- Purpose: anchor one side of a user's hip belt to the drive housing beside the hip.
- The belt's webbing is 50 mm wide, and is threaded through by the helper. It can pull with 500 N, mainly downward.
- Datum: the axis of an M8 bolt, square to the housing's side. The bolt runs into a steel post behind the housing's 1.2 mm steel cover, and carries the load. The post is welded, and its end may stand 1 mm off its place.
- The part lies flat on the cover, whose top edge is 29 mm above the bolt's axis.
- The part must not turn about the bolt when the belt pulls askew.
- It sits next to the user's hip. Quantity: 400 a year.

Webbing has to pass behind the part, so its slots must lie above the cover's top edge at 29 mm. The lower slot starts at 31 mm. There are two slots, each 51 × 5 mm, so the belt can be laced round the bar between them.

That bar is 4.5 mm high and 5 mm thick. Taken as a simple beam over 51 mm with 500 N spread along it, it sees 3.2 N·m / 16.9 mm³ = 189 MPa, well inside S355's 355 MPa. The strips above and beside the slots are 4.5 mm wide too.

Below, the plate narrows to a rounded end round the bolt. The hole is 10.5 mm, which lets an M8 bolt sit 1.25 mm off centre and so takes up the post's lean. Two plug welds from inside the cover keep the loop from turning. It is laser cut from 5 mm plate, tumbled because it lies beside the user, and coated with the cover.

The part in build123d (millimetres):

```python
"""Belt loop. Takes the 50 mm webbing of the user's hip belt."""

import math
from build123d import *

BELT_T = 5
BELT_W = 60
BELT_HOLE = 10.5  # takes up the lean of the welded post


def outline(*corners):
    """A face through corners (x, y) or (x, y, radius)."""
    face = Face(Wire.make_polygon([c[:2] for c in corners]))
    for x, y, radius in (c for c in corners if len(c) > 2):
        face = face.fillet_2d(radius, [min(face.vertices(), key=lambda v: math.hypot(v.X - x, v.Y - y))])
    return face if face.normal_at().Z > 0 else -face


w = BELT_W / 2
with BuildPart() as loop:
    extrude(outline((0, -22, 10), (w, 26), (w, 50, 3), (-w, 50, 3), (-w, 26)), BELT_T)
    with BuildSketch():
        Circle(BELT_HOLE / 2)
        with Locations((0, 33.5), (0, 43)):
            SlotOverall(51, 5)
    extrude(amount=BELT_T, mode=Mode.SUBTRACT)

result = loop.part
```
